A ring is needed to clamp a motor's thrust bearings and to centre the motor in its mounting plate. Heights count from the motor's front face, forward positive.

- Bearings: outer rings 12 mm across, front face at −1.5 when the pair has full width; it may be up to 0.25 mm narrower. Press only outside a 10 mm circle, because the rest turns.
- Motor cap: a 12 mm bore leads to the bearings. Three M2 threads, 4.5 mm deep, lie 8.5 mm from the axis, 120° apart.
- Mounting plate: seat 22 H7, 2.6 mm deep. The pilot should stand 2 mm forward.
- Shaft collar: 6.5 mm across, turns through the middle. Grease should stay behind it.
- Load: 170 N forward from the bearings.

Two faces could land on the motor, and only one may. The nose must reach the bearings first, so the rim starts 0.3 mm above the motor's face. Even a pair 0.25 mm too narrow is then still clamped.

All diameters share one axis, which makes this a turned part, in 6061-T6 left bare. Nose and pilot are cut in one chucking, at 11.97 and 21.97 mm, so the motor is centred from its bearing bore. The three holes are drilled in a jig.

A recess 10 mm across and 1 mm deep in the nose keeps it off the turning rings. The 7 mm bore leaves a gap of 0.25 mm round the collar, narrow enough to hold grease back.

The rim is 1.7 mm thick and takes countersunk M2 x 6 screws, which enter the cap by 4 mm. Each sees 170 / 3 = 57 N of thrust.

CAD program (OpenSCAD, mm):

```openscad
// Bearing retainer. Clamps the thrust pair's outer rings, which sets its preload. Its rim is the NEMA 11 pilot; z = 0 is the motor's face.

$fn = 96;
eps = 0.01;

LEAD_IN = 0.3;
CLEAR_M2 = 2.2;
M2_HEAD_D = 3.8;
JOURNAL_D = 4;
FRONT_CAP_L = 9;
STACK_L = 17;
PILOT_D = 22;
PILOT_H = 2;
SPIGOT_PLAY = 0.03;
ROTOR_L = 6;
MAGNET_L = 1;
HUB_FRONT = 1.5;
COLLAR_D = 6.5;
THRUST_BEARING = [JOURNAL_D, 6.5, 12, 4];
RING_SHOULDER_D = 10;
RETAINER_BORE = COLLAR_D + 0.5;  // the narrow gap round the collar keeps the grease in
RETAINER_RECESS = 1;
RETAINER_NIP = 0.3;  // gap under the retainer's rim, so that its nose clamps even the narrowest pair
RETAINER_HOLES_R = 8.5;
RETAINER_HOLES = [30, 150, 270];
ROTOR_HALF = ROTOR_L + MAGNET_L / 2;
PAIR_W = 2 * THRUST_BEARING[3];
PAIR_OUT = ROTOR_HALF + HUB_FRONT + PAIR_W - STACK_L / 2;  // how far the thrust pair reaches past the stack
RETAINER_NOSE = FRONT_CAP_L - PAIR_OUT;

module body() {
    nose_r = (THRUST_BEARING[2] - SPIGOT_PLAY) / 2;
    rim_r = (PILOT_D - SPIGOT_PLAY) / 2;
    rotate_extrude()
        polygon([
            [RETAINER_BORE / 2, RETAINER_RECESS - RETAINER_NOSE],
            [RING_SHOULDER_D / 2, RETAINER_RECESS - RETAINER_NOSE],
            [RING_SHOULDER_D / 2, -RETAINER_NOSE],
            [nose_r - LEAD_IN, -RETAINER_NOSE],
            [nose_r, LEAD_IN - RETAINER_NOSE],
            [nose_r, RETAINER_NIP],
            [rim_r, RETAINER_NIP],
            [rim_r, PILOT_H - LEAD_IN],
            [rim_r - LEAD_IN, PILOT_H],
            [RETAINER_BORE / 2, PILOT_H]
        ]);
}

// 90 degree countersunk through hole, its head flush with z = 0
module countersunk_hole(d, head_d) {
    sink = (head_d - d) / 2;
    translate([0, 0, -PILOT_H])
        cylinder(d = d, h = PILOT_H + eps);
    translate([0, 0, -sink])
        cylinder(r1 = d / 2, r2 = head_d / 2 + eps, h = sink + eps);
}

difference() {
    body();
    for (a = RETAINER_HOLES)
        rotate([0, 0, a])
            translate([RETAINER_HOLES_R, 0, PILOT_H])
                countersunk_hole(CLEAR_M2, M2_HEAD_D);
}
```
